- Lies between the flat belly of a racing drone and its battery, and stops the battery sliding forward in a crash.
- Datum: belly centre, nose toward −y.
- The belly ends at y = ±37.6 on the centre line and at y = ±41.8 beyond the bolts.
- Battery: 35 to 37 wide, 112 long, 340 g, pulled up against the pad by a strap at y = 0. The strap enters the belly through slots whose inner edges are at x = ±17.5.
- Bolt heads, 9.5 across and 2.75 high, stand out at (±13.6, ±32.8). They must not touch the battery's soft cells.
- A hatch in the belly, 22 × 24, stays open for threading the strap.
- A 2 mm key passes at (±15.25, ±15.25).
- Dew, wet grass, mud.
- 400 a year.

Friction holds the battery in flight, so the pad is rubber: EPDM, which stands weather, about 40 Shore A so that the strap draws the battery slightly into it.

Friction does not hold it in a crash. A squeeze of 0.1 in 5 is 2%; at about 1.7 MPa, over the 1620 mm² that the belly backs, it presses with some 55 N, and at a friction of 0.7 the pad holds 39 N. Stopping 340 g from 10 m/s within 50 mm takes 340 N, nearly nine times as much, and mud makes it worse. So the belly's designer is asked for a stop across the battery's front end: a flat face at y = −56, 30 wide and from 5 to 30 below the belly, that takes 340 N. It reaches past the middle of the battery, which is 42 high, and spreads the force over 750 mm² of the soft end, at 0.45 MPa. No part of it may go under the bolt heads, which have only 2.1 to spare. Without this stop the battery slides in a crash. The pad ends 12 short of it, and the battery goes in from the rear. The model below shows only the pad.

The bolt heads decide the thickness. At 5 mm, less 0.1 of squeeze, the battery stays 2.1 clear of them.

It is 31 wide, which keeps it between the strap slots, and 88 long, most of the battery's length. Its ends overhang the belly by 2.2 beyond the bolts and by 6.4 on the centre line, where nothing backs them. Notches 11 across clear the bolt heads, and 5.5 holes let the key through; both break out at the pad's edge. The middle has the same 22 × 24 opening as the hatch. The strips beside it are 4.5 wide and the webs at its corners nearly 4, so the pad can be handled and stuck down without tearing. The outline is flat throughout, so it is cut straight from sheet with no mould.

The part in OpenSCAD (millimetres):

```openscad
// Grip pad. z = 0 is the face against the battery; the belly is at z = 5.

$fn = 96;

BOLT_R = 35.5;
STACK = 30.5;
SLOT_L = 24;
HATCH_W = 22;
PAD_W = 31;
PAD_L = 88;
PAD_T = 5; // thick enough to keep the pack off the bolt heads
PAD_NOTCH = 11;
BOLT_U = BOLT_R * cos(22.5);
BOLT_V = BOLT_R * sin(22.5);
POSTS = [for (y = [-BOLT_U, BOLT_U], x = [-BOLT_V, BOLT_V]) [x, y]]; // the bolt heads in the belly
STACK_HOLES = [for (y = [-1, 1], x = [-1, 1]) [x * STACK / 2, y * STACK / 2]];

module rounded_rect(w, l, r) {
    offset(r = r)
        square([w - 2 * r, l - 2 * r], center = true);
}

module hatch() {
    rounded_rect(HATCH_W, SLOT_L, 3);
}

// clear of the bolt heads
module post_notches() {
    for (p = POSTS)
        translate(p)
            circle(r = PAD_NOTCH / 2);
}

// clear of the 2 mm key
module stack_notches() {
    for (p = STACK_HOLES)
        translate(p)
            circle(r = PAD_NOTCH / 4);
}

module pad() {
    linear_extrude(height = PAD_T)
        difference() {
            rounded_rect(PAD_W, PAD_L, 3);
            hatch();
            post_notches();
            stack_notches();
        }
}

pad();
```
